A 10 A breaker needs a piece that carries the load current, bends as it warms, and presses down a trip lever somewhere between 11.3 and 14.5 A. It is welded to the flat top of a steel support. Measured from that top at the axis of the support's adjusting screw, which must stay accessible from above and has a radius of 1 mm, the flat runs 4 mm back, the support ends 5.8 mm back and 5.2 mm down, and the case wall stands 8 mm back. The lever's nose lies 9.5 to 10 mm forward and 8.2 mm down, and gives way after about 0.3 mm. A partition stands 5.5 mm to one side. The adjusting screw can only lift the piece; 100,000 a year.

Heating by its own current needs no separate heater. Bonded bimetal strip, 0.7 x 9 mm with 27 mm free, has 1.1 µΩ m x 27 / 6.3 = 4.7 mΩ, which makes 1 W at 14.5 A.

A straight strip on the support's top would pass 8 mm above the nose, so it is bent to a hook round the support. The side that grows more lies inside, so heat opens the hook and the tip sinks.

I estimate 85 K at 14.5 A, to be tested, and a curvature of 2 x 21e-6 x 85 / 0.7 = 0.0051 per mm. The 18.3 mm lower leg gives 0.0051 x 18.3² / 2 = 0.85 mm. The 7.7 mm back leg adds about 0.7 mm.

Cold, the tip stands 0.5 mm above the nose and reaches about 2 mm past it. The welded leg ends 1.4 mm behind the screw's axis. The strip is blanked and bent, with 1 mm inside radius.

The model, in FreeCAD:

```python
"""Bimetal. X runs back and Y up; the support's top at the screw's axis lies at (34.6, 19.7, 0)."""

import math

import FreeCAD as App
import Part
from FreeCAD import Vector

BIMETAL = [(23, 12.35), (41.3, 12.35), (41.3, 20.05), (36, 20.05)]
BIMETAL_T = 0.7
BIMETAL_W = 9
BIMETAL_R = 1


def bent(line, thickness, radius):
    """The section of a strip that is bent along a centre line."""
    start, corner1, corner2, end = [Vector(x, y, 0) for x, y in line]
    middle = radius + thickness / 2
    # centres of the two square bends
    c1 = corner1 + Vector(-middle, middle, 0)
    c2 = corner2 + Vector(-middle, -middle, 0)

    def side(r):
        """One side of the strip, with its end points."""
        s = r * math.sqrt(0.5)
        p0 = Vector(start.x, c1.y - r, 0)
        p1 = c1 + Vector(0, -r, 0)
        p2 = c1 + Vector(r, 0, 0)
        p3 = c2 + Vector(r, 0, 0)
        p4 = c2 + Vector(0, r, 0)
        p5 = Vector(end.x, c2.y + r, 0)
        edges = [
            Part.LineSegment(p0, p1).toShape(),
            Part.Arc(p1, c1 + Vector(s, -s, 0), p2).toShape(),
            Part.LineSegment(p2, p3).toShape(),
            Part.Arc(p3, c2 + Vector(s, s, 0), p4).toShape(),
            Part.LineSegment(p4, p5).toShape(),
        ]
        return edges, p0, p5

    outer, outer_start, outer_end = side(radius + thickness)
    inner, inner_start, inner_end = side(radius)
    end_cap = Part.LineSegment(outer_end, inner_end).toShape()
    start_cap = Part.LineSegment(inner_start, outer_start).toShape()
    return Part.Face(Part.Wire(outer + [end_cap] + inner[::-1] + [start_cap]))


line = BIMETAL
thickness = BIMETAL_T
radius = BIMETAL_R
width = BIMETAL_W

section = bent(line, thickness, radius)
section.translate(Vector(0, 0, -width / 2))
strip = section.extrude(Vector(0, 0, width))

result = strip
Part.show(result)
```
